We need the underside skin of a drone's right tail panel. Distances run out from the tail tube's axis and aft from the nose of the panel's root.

Ribs and spars give the inner surface: a symmetric section, 9.5% thick, with chord 195 at 24 mm out and chord 106 at 478 mm out, where the nose lies 161 mm further aft. A solid strip forms the first 3% of the chord; a spar 8 mm deep behind it backs the seam. The hub's outside ends at 24 mm, and the tip's starts at 462 mm. Both run on between the skins, the hub by at least 14 mm and the tip by 9 mm, and are glued to them.

A control surface is hinged 40 mm ahead of the trailing edge and starts 116.5 mm out, with a nose of about 5 mm radius on its hinge. The servo's cover is 44 x 60 mm, centred 177 mm out and 128 mm aft, and turned 9 degrees with the hinge.

The panel carries 40 N of lift and 1.5 N m from its servo. It must not grow against the carbon spar in the sun. 100 a year, and every gram at the tail counts.

Growth in the sun rules out a plastic skin on a carbon spar. I use 0.8 mm birch plywood, cut by laser, bent hot over a form and painted. It glues to ribs, spars, hub and tip, and closes the panel into a tube that resists the servo's twist.

The panel tapers straight from root to tip, so the sheet bends one way only and needs no stretching.

The skin starts 0.15 mm behind the nose strip, over the spar that backs the seam, and ends 0.6 mm short of the trailing edge, where glue joins it to the upper skin. At root and tip it leaves 0.5 mm.

From 115 mm outward a notch clears the control surface. Its edge lies about 4 mm ahead of the hinge and so reaches a little over the round nose. The window for the cover is 45 x 61 mm, 0.5 mm larger all round, and turned with the hinge. The notch's one inner corner is rounded at 2.2 mm, so that no crack starts there.

The part in CadQuery (millimetres):

```python
"""Right lower tail skin.

x points forward, and the nose of the panel's root lies at x = -1139. y = 0 is the tail tube's axis, and this panel runs out towards -y.
z is square to the panel, with the underside at -z.
"""

import math
import cadquery as cq

TAIL_SKIN = 0.8
BOND = 0.15  # glue line
EDGE_BOND = 0.6
SEAM = 0.5  # gap round the servo's cover, and at the skin's root and tip
FAR = 4000  # reach of a cut that goes through all
STATIONS = (0, 1.25, 2.5, 5, 10, 15, 20, 30, 40, 50, 60, 70, 80, 90, 100)
NACA = (0, 1.58, 2.18, 2.96, 3.9, 4.46, 4.78, 5, 4.84, 4.41, 3.8, 3.05, 2.19, 1.15, 0)
NACA_LOWER = tuple(-h for h in NACA)
TAIL_ROOT, TAIL_TIP = (24, -1139, 195), (478, -1300, 106)  # y, x of the nose, chord, in the plane of the panel
TAIL_END = 462  # y at which the tip begins
FLAP_GAP = 1.5
SERVO_LENGTH = 30
SERVO_AXIS = 8
SERVO_REACH = 58  # from the hinge to the servo's axis
COVER = (44, 60)
COVER_AT = (SERVO_REACH + SERVO_AXIS - SERVO_LENGTH / 2, 19)
DEPTH = 0.95  # factor on the section's thickness
NOSE = 0.03  # depth of the solid nose strip, as a part of the chord
FLAP_START, FLAP_CHORD = 115, 40
HORN = 150  # y of the linkage


def station(y):
    """x of the nose, and chord."""
    part = (y - TAIL_ROOT[0]) / (TAIL_TIP[0] - TAIL_ROOT[0])
    return [a + (b - a) * part for a, b in zip(TAIL_ROOT[1:], TAIL_TIP[1:])]


def foil_curve(y, out=0.0):
    """The underside of the aerofoil at y, from the nose back, moved outward by out."""
    nose, chord = station(y)
    points = [cq.Vector(nose - chord * s / 100, y, h * DEPTH * chord / 100) for s, h in zip(STATIONS, NACA_LOWER)]
    ways = [cq.Vector(0, 0, -1), *((b - a).normalized() for a, b in zip(points, points[2:])), cq.Vector(-1, 0, 0)]
    moved = [p + cq.Vector(-w.z, 0, w.x) * out for p, w in zip(points, ways)]
    return cq.Edge.makeSpline(moved, parameters=[math.sqrt(s) for s in STATIONS])


def least(curve, measure):
    """The parameter of the curve's point at which the measure is least."""
    low, high = 0.0, math.sqrt(STATIONS[-1])
    for _ in range(80):
        third = (high - low) / 3
        a, b = (measure(curve.positionAt(u, mode="parameter")) for u in (low + third, high - third))
        if a < b:
            high -= third
        else:
            low += third
    return (low + high) / 2


def skin_section(y):
    """The skin's outline at y, from the nose strip to the trailing edge."""
    inside, outside = foil_curve(y), foil_curve(y, TAIL_SKIN)
    nose, chord = station(y)
    front = nose - NOSE * chord - BOND
    outer_start = least(outside, lambda p: abs(p.x - front))
    inner_end = inside.paramAt(1 - EDGE_BOND / inside.Length())
    start = outside.positionAt(outer_start, mode="parameter")
    end = inside.positionAt(inner_end, mode="parameter")
    inner = inside.trim(least(inside, lambda p: (p - start).Length), inner_end)
    outer = outside.trim(outer_start, least(outside, lambda p: (p - end).Length))
    return cq.Wire.assembleEdges([
        inner,
        cq.Edge.makeLine(inner.endPoint(), outer.endPoint()),
        outer,
        cq.Edge.makeLine(outer.startPoint(), inner.startPoint()),
    ])


def hinge(y):
    nose, chord = station(y)
    return cq.Vector(nose - chord + FLAP_CHORD, y, 0)


def flap_radius():
    """Radius of the flap's nose at its inner end."""
    curve = foil_curve(FLAP_START)
    at = least(curve, lambda p: abs(p.x - hinge(FLAP_START).x))
    return TAIL_SKIN - curve.positionAt(at, mode="parameter").z


def flap_notch():
    """Corners of what is cut from the skins for the flap."""
    lip = flap_radius() / 2 + FLAP_GAP
    return [(hinge(y).x + d, y) for y, d in ((FLAP_START, lip), (TAIL_TIP[0], lip), (TAIL_TIP[0], -2 * FLAP_CHORD), (FLAP_START, -2 * FLAP_CHORD))]


skin = cq.Solid.makeLoft([skin_section(y) for y in (TAIL_ROOT[0] + SEAM, TAIL_END - SEAM)], True)

notch = cq.Workplane("XY").polyline(flap_notch()).close().extrude(FAR / 2, both=True).edges("|Z").fillet(2.2)

# On the hinge line: x forward, y along the hinge.
along = hinge(HORN + 1) - hinge(HORN)
hinge_plane = cq.Plane(origin=hinge(HORN), xDir=along.cross(cq.Vector(0, 0, 1)), normal=(0, 0, 1))
cover = (
    cq.Workplane(hinge_plane)
    .center(*COVER_AT)
    .rect(COVER[0] + 2 * SEAM, COVER[1] + 2 * SEAM)
    .extrude(FAR / 2, both=True)
    .edges("|Z")
    .fillet(3 + SEAM)
)

left = cq.Workplane(obj=skin).cut(notch).cut(cover)

result = left.mirror("XZ")
```
